Main structure of an indoor robot, 200 a year; wheels stand outside it. Datum: floor below its centre, x left, y back, mm.

- z 108.65: cross-shaped cover frame, 442 x 238 over the ends, 302 x 233 over the middle; M4 at (±142,±107.5), (±110,±212).
- z 33.8: rear drives, M4 (±100,156/199), 3 mm dowels (±100,162/193). Tray and clips, M4 (±27,±50), (±27,±126). Boards, M3 (53/127,0/±70), (-53/-127,13/95), (-53/-127,-97/-3).
- z 35: rocker blocks at y -202.6 and -152.4; M5 at x ±17, 3 mm dowels at x ±9.
- z 26.5: 10 mm rubber stops at (±96.5,-168.5).
- Wheel housings pass out at y ±177.5, z 50.8; their boots snap into 44 mm holes in 3.5 mm wall.

Front drives' rear faces lie at y -150.5, x ±94 to ±102.5; catch them there in a knock of 3.9 kN. Payload 20 kg, shocks 3 g. Stay 20 mm off the floor.

So many seats at different heights inside one closed cross suit a casting, and 200 a year suits sand. I use A356, heat treated to T6 before milling. The boots set the wall at 3.5 mm; I keep that for the floor too, and draft the sides 2.5 degrees. The underside is at 22.5 mm.

The eight outward corners are filled with metal on the inside, for the cover's M4 threads. Drafted bosses rise from the floor to z 33.8, so one milling pass levels them, and their threads stop 3.7 mm above the underside. Ribs 5 mm high stiffen the floor lengthwise and across.

Under the rocker blocks the floor is 8 mm thick. Behind each front drive stands a 14 mm horn, up to z 60, with a flat milled 0.3 mm clear of the drive. A 7 mm web ties it to floor and side wall, so a knock doesn't bend it as a free post.

CAD program (FreeCAD, mm):

```python
"""Body."""

import FreeCAD as App
import Part
from FreeCAD import Vector
from math import radians, sin, sqrt, tan

DECK_Z = 115
CLEARANCE = 22.5
HALF_LENGTH, END_HALF_WIDTH = 221, 119
HALF_WIDTH, MID_HALF_LENGTH = 151, 116.5
CORNER_R, RECESS_R = 10, 7
RIM_T = 6.35
RIM_OVERHANG = 1
SCREW_INSET = 9
BODY_TOP = DECK_Z - RIM_T
DRAFT = 2.5
WALL, BOTTOM_R, FLOOR_R = 3.5, 5, 2.5
FLOOR_Z = CLEARANCE + WALL
POST, POST_R = 4, 7  # from each corner screw's axis to the post's inner face: 2 mm of metal beside the thread
RIB_T, RIB_H, RIB_X, RIB_Y = 3.5, 5, 27, 126
RIB_END = 6.5  # ribs end inside the wall, so far from the rim's edge
PLINTH_W, PLINTH_H = 68, 4.5  # thick floor that joins the two pivot blocks
PLINTH_Z = FLOOR_Z + PLINTH_H
BOSS_D, BOSS_DRAFT = 11, 3
PORT_D = 44  # wall openings behind the wheels, each shut by a boot
PORT_AT = END_HALF_WIDTH - RIM_OVERHANG  # the wall's outside, at the rim
PAD_THREAD, POST_THREAD = 7.6, 9  # depths
CORNER_SCREWS = [(sx * (x - SCREW_INSET), sy * (y - SCREW_INSET))
                 for x, y in ((HALF_WIDTH, MID_HALF_LENGTH), (END_HALF_WIDTH, HALF_LENGTH)) for sy in (-1, 1) for sx in (-1, 1)]
WHEEL_D = 101.6
WHEELBASE = 355
AXLE_Z, AXLE_Y = WHEEL_D / 2, WHEELBASE / 2
DRIVEN = 0.02
CORNERS = [("front right", -1, -1, 18), ("front left", 1, -1, 22), ("rear right", -1, 1, 9), ("rear left", 1, 1, 36)]
MOUNT_AT = 94
MOUNT_T = 12
MOUNT_W = 54
MOUNT_H = 34
MOUNT_SCREW = 21.5
MOUNT_DOWEL = 15.5
DOWEL_D = 3
DOWEL_L = 8
MOUNT_MID = MOUNT_AT + MOUNT_T / 2
PAD_Z = AXLE_Z - MOUNT_H / 2
MOUNT_SCREWS = [(sx * MOUNT_MID, sy * MOUNT_SCREW) for sx in (-1, 1) for sy in (-1, 1)]  # about an axle
MOUNT_DOWELS = [(sx * MOUNT_MID, sy * MOUNT_DOWEL) for sx in (-1, 1) for sy in (-1, 1)]
BEAM_W = 34
BUSH = (8, 12, 8, 16, 2)  # bore, outside, length, flange, flange thickness
BLOCK_T = 12
BLOCK_SCREW, BLOCK_DOWEL, BLOCK_THREAD = 17, 9, 8.3
BLOCK_PAD, BLOCK_Z = (50, 14), 35
BLOCK_Y = BEAM_W / 2 + BUSH[4] + 0.1 + BLOCK_T / 2
BLOCKS = [(0, -AXLE_Y + sy * BLOCK_Y) for sy in (-1, 1)]
BLOCK_SCREWS, BLOCK_DOWELS = ([(sx * x, y) for _, y in BLOCKS for sx in (-1, 1)] for x in (BLOCK_SCREW, BLOCK_DOWEL))
STOP_D = 10
STOP_PAD_Z = 26.5
STOPS = [(sx * 96.5, 9 - AXLE_Y) for sx in (-1, 1)]
HORN_X, HORN_D, HORN_TOP, HORN_FLAT, HORN_GAP = 94, 14, 60, 4.5, 0.3
HORN_WEB_T, HORN_WEB_R, HORN_WEB_BACK, HORN_WEB_END = 7, 4, 2, 113
HORN_FACE = MOUNT_W / 2 + HORN_GAP - AXLE_Y
HORNS = [(sx * HORN_X, HORN_FACE + HORN_FLAT) for sx in (-1, 1)]
TRAY_SCREWS = [(sx * RIB_X, sy * 50) for sx in (-1, 1) for sy in (-1, 1)]
BOARD_HOLE_INSET = 5
BOARD_SPAN = 120
BOARDS = {"Drive board": ((90, 0), (84, 150)), "Power board": ((-90, 54), (84, 92)), "Control board": ((-90, -50), (84, 104))}  # middle, size
CLIP_SCREWS = [(sx * RIB_X, sy * RIB_Y) for sy in (-1, 1) for sx in (-1, 1)]


def board_holes(name):
    width, length = BOARDS[name][1]
    rows = (-1, 0, 1) if length > BOARD_SPAN else (-1, 1)
    return [(sx * (width / 2 - BOARD_HOLE_INSET), sy * (length / 2 - BOARD_HOLE_INSET)) for sx in (-1, 1) for sy in rows]


STANDOFFS = [(at[0] + x, at[1] + y) for name, (at, _) in BOARDS.items() for x, y in board_holes(name)]
REAR_SCREWS = [(x, AXLE_Y + y) for x, y in MOUNT_SCREWS]
REAR_DOWELS = [(x, AXLE_Y + y) for x, y in MOUNT_DOWELS]
REAR_PADS = [(sx * (MOUNT_MID - 2.5), AXLE_Y + sy * (MOUNT_SCREW + MOUNT_DOWEL) / 2) for sx in (-1, 1) for sy in (-1, 1)]
FLOOR_M4 = REAR_SCREWS + TRAY_SCREWS + CLIP_SCREWS
ORIGIN, UP, DOWN = Vector(0, 0, 0), Vector(0, 0, 1), Vector(0, 0, -1)
PORTS = [(Vector(sx * (PORT_AT - (BODY_TOP - AXLE_Z) * tan(radians(DRAFT))), sy * AXLE_Y, AXLE_Z),
          Vector(sx, 0, -tan(radians(DRAFT))).normalize()) for _, sx, sy, _ in CORNERS]  # middle, axis square to the wall


def rounded(corners):
    """A closed wire through corners, each a point and its radius (0 for sharp)."""
    bends = []
    for i, (point, radius) in enumerate(corners):
        if not radius:
            bends.append((point, None, point))
            continue
        back = (corners[i - 1][0] - point).normalize()
        ahead = (corners[(i + 1) % len(corners)][0] - point).normalize()
        half = back.getAngle(ahead) / 2
        reach = radius / tan(half)
        middle = point + (back + ahead).normalize() * (radius / sin(half) - radius)
        bends.append((point + back * reach, middle, point + ahead * reach))
    edges = []
    for i, (start, middle, end) in enumerate(bends):
        if middle is not None:
            edges.append(Part.Arc(start, middle, end).toShape())
        edges.append(Part.LineSegment(end, bends[(i + 1) % len(bends)][0]).toShape())
    return Part.Wire(edges)


def placed(shape, points):
    """Copies of a shape at points on the floor plan."""
    return [shape.translated(Vector(x, y, 0)) for x, y in points]


def plan(inset, posts=False, drafted=0):
    """The cross-shaped outline, inset from the rim's edge; with posts, the corners are filled for the lid's screws.
    The draft brings all its sides in by drafted."""
    a, b, c, d = [size - inset - drafted for size in (END_HALF_WIDTH, HALF_LENGTH, HALF_WIDTH, MID_HALF_LENGTH)]
    leg = 2 * (SCREW_INSET - inset - drafted) + (POST + drafted) * sqrt(2)
    quarter = [(c, d - leg), (c - leg, d), (a, d), (a, b - leg), (a - leg, b)] if posts else [(c, d), (a, d), (a, b)]
    half = quarter + [(-x, y) for x, y in reversed(quarter)]
    corner = (POST_R if posts else CORNER_R - inset) - drafted
    recess = RECESS_R + inset + drafted
    return rounded([(Vector(x, y, 0), recess if abs(abs(x) - a) + abs(abs(y) - d) < 0.01 else corner)
                    for x, y in half + [(-x, -y) for x, y in half]])


def floor_boss(diameter, top):
    """A drafted boss with a blend to the floor."""
    foot = diameter / 2 + (top - FLOOR_Z) * tan(radians(BOSS_DRAFT))
    blend = min(FLOOR_R, top - FLOOR_Z - 0.2)
    section = [(0, FLOOR_Z - 1, 0), (foot + blend, FLOOR_Z - 1, 0), (foot + blend, FLOOR_Z, 0),
               (foot, FLOOR_Z, blend), (diameter / 2, top, 0), (0, top, 0)]
    return Part.Face(rounded([(Vector(x, 0, z), r) for x, z, r in section])).revolve(ORIGIN, UP, 360)


def floor_rib(length, width=RIB_T, height=RIB_H):
    """A drafted rib along y, blended to the floor."""
    foot = width / 2 + height * tan(radians(BOSS_DRAFT))
    side = [(foot + FLOOR_R, FLOOR_Z - 1, 0), (foot + FLOOR_R, FLOOR_Z, 0), (foot, FLOOR_Z, FLOOR_R), (width / 2, FLOOR_Z + height, 1)]
    section = side + [(-x, z, r) for x, z, r in reversed(side)]
    face = Part.Face(rounded([(Vector(x, -length / 2, z), r) for x, z, r in section]))
    return face.extrude(Vector(0, length, 0))


def block_pad(top):
    """The seat of a pivot block, drafted and blended to the plinth."""
    length, width = BLOCK_PAD
    end = (length - width) / 2
    foot = width / 2 + (top - PLINTH_Z) * tan(radians(BOSS_DRAFT))
    edge = width / 2 + 1.5 * FLOOR_R
    side = [(edge, PLINTH_Z - 1, 0), (edge, PLINTH_Z, 0), (foot, PLINTH_Z, FLOOR_R), (width / 2, top, 0)]
    section = side + [(-y, z, r) for y, z, r in reversed(side)]
    middle = Part.Face(rounded([(Vector(-end, y, z), r) for y, z, r in section])).extrude(Vector(2 * end, 0, 0))
    half = [(0, PLINTH_Z - 1, 0)] + side + [(0, top, 0)]
    cap = Part.Face(rounded([(Vector(end, -y, z), r) for y, z, r in half])).revolve(Vector(end, 0, 0), UP, 180)
    return middle.multiFuse([cap, cap.rotated(ORIGIN, UP, 180)]).removeSplitter()


def horn_web():
    """Joins a horn to the wall on the +x side, and is blended into both floor and wall."""
    top = HORN_TOP - 1
    sections = []
    for z in (FLOOR_Z - 1, top - 1):
        wall = PORT_AT - WALL - (BODY_TOP - z) * tan(radians(DRAFT)) + 0.1
        half = HORN_WEB_T / 2 + (top - z) * tan(radians(BOSS_DRAFT)) - 0.1
        side = [(wall - 2 * HORN_WEB_R, half, 0), (wall, half, HORN_WEB_R),
                (wall, half + 1.5 * HORN_WEB_R, 0), (wall + 0.5, half + 1.5 * HORN_WEB_R, 0)]
        section = side + [(x, -y, r) for x, y, r in reversed(side)]
        sections.append(rounded([(Vector(x, y, z), r) for x, y, r in section]))
    web = Part.makeLoft(sections, True, True)
    rib = floor_rib(HORN_WEB_END - HORN_X, HORN_WEB_T, top - FLOOR_Z).rotated(ORIGIN, UP, 90)
    return web.fuse(rib.translated(Vector((HORN_X + HORN_WEB_END) / 2, 0, 0))).removeSplitter()


def body_block(inside, stock=0):
    """The tub's outside or its inside, drafted down from the rim."""
    inset, bottom, radius = (RIM_OVERHANG + WALL, FLOOR_Z, FLOOR_R) if inside else (RIM_OVERHANG, CLEARANCE, BOTTOM_R)
    top = BODY_TOP + stock
    inset -= stock * tan(radians(DRAFT))
    rim = plan(inset, inside).translated(Vector(0, 0, top))
    base = plan(inset, inside, (top - bottom) * tan(radians(DRAFT))).translated(Vector(0, 0, bottom))
    block = Part.makeLoft([base, rim], True, True)
    return block.makeFillet(radius, [e for e in block.Edges if abs(e.CenterOfMass.z - bottom) < 0.01])


def body_casting(stock=0):
    """The tub before any hole; stock lies on the rim and the pads."""
    tub = body_block(False, stock).cut(body_block(True, stock))
    long_rib = floor_rib(2 * RIB_Y)
    cross_rib = floor_rib(2 * (END_HALF_WIDTH - RIB_END)).rotated(ORIGIN, UP, 90)
    plinth = floor_rib(HALF_LENGTH - RIB_END - RIB_Y, PLINTH_W, PLINTH_H)
    wall = RIM_OVERHANG + WALL - HALF_LENGTH + (BODY_TOP - PLINTH_Z) * tan(radians(DRAFT))
    # between the plinth and the front wall
    wedge = [(wall - 1, PLINTH_Z - 1), (wall + FLOOR_R, PLINTH_Z - 1), (wall + FLOOR_R, PLINTH_Z), (wall - 1, PLINTH_Z + FLOOR_R + 1)]
    wedge = Part.Face(rounded([(Vector(1 - PLINTH_W / 2, y, z), 0) for y, z in wedge])).extrude(Vector(PLINTH_W - 2, 0, 0))
    web = horn_web()
    webs = [web.rotated(ORIGIN, UP, 180 if x < 0 else 0).translated(Vector(0, y + HORN_WEB_BACK, 0)) for x, y in HORNS]
    for features in (
        placed(long_rib, [(RIB_X, 0), (-RIB_X, 0)]),
        placed(cross_rib, [(0, -RIB_Y), (0, RIB_Y)]),
        placed(plinth, [(0, -(RIB_Y + HALF_LENGTH - RIB_END) / 2)]),
        [wedge],
        placed(block_pad(BLOCK_Z + stock), BLOCKS),
        placed(floor_boss(HORN_D, HORN_TOP), HORNS),
        webs,
        placed(floor_boss(BOSS_D, PAD_Z + stock), STANDOFFS + TRAY_SCREWS + CLIP_SCREWS),
        placed(floor_boss(BOSS_D + 5, PAD_Z + stock), REAR_PADS),
        placed(floor_boss(STOP_D + 2, STOP_PAD_Z + stock / 2), STOPS),
    ):
        tub = tub.multiFuse(features).removeSplitter()
    return tub


def drilled(radius, depth, points, top):
    """Blind holes down from top."""
    return [Part.makeCylinder(radius, depth, Vector(x, y, top), DOWN) for x, y in points]


body = body_casting()
body = body.cut(drilled(2, POST_THREAD, CORNER_SCREWS, BODY_TOP))  # M4
body = body.cut(drilled(2, PAD_THREAD, FLOOR_M4, PAD_Z))  # M4
body = body.cut(drilled(1.5, PAD_THREAD, STANDOFFS, PAD_Z))  # M3
body = body.cut(drilled(2.5, BLOCK_THREAD, BLOCK_SCREWS, BLOCK_Z))  # M5
body = body.cut(drilled((DOWEL_D - DRIVEN) / 2, DOWEL_L / 2, REAR_DOWELS, PAD_Z)
                + drilled((DOWEL_D - DRIVEN) / 2, DOWEL_L / 2, BLOCK_DOWELS, BLOCK_Z))
body = body.cut([Part.makeBox(1.5 * HORN_D, HORN_D, HORN_TOP, Vector(x - 0.75 * HORN_D, HORN_FACE - HORN_D, STOP_PAD_Z))
                 for x, _ in HORNS])
body = body.cut([Part.makeCylinder(PORT_D / 2, 3 * WALL, at - axis * (1.5 * WALL), axis) for at, axis in PORTS])

result = body.removeSplitter()
Part.show(result)
```
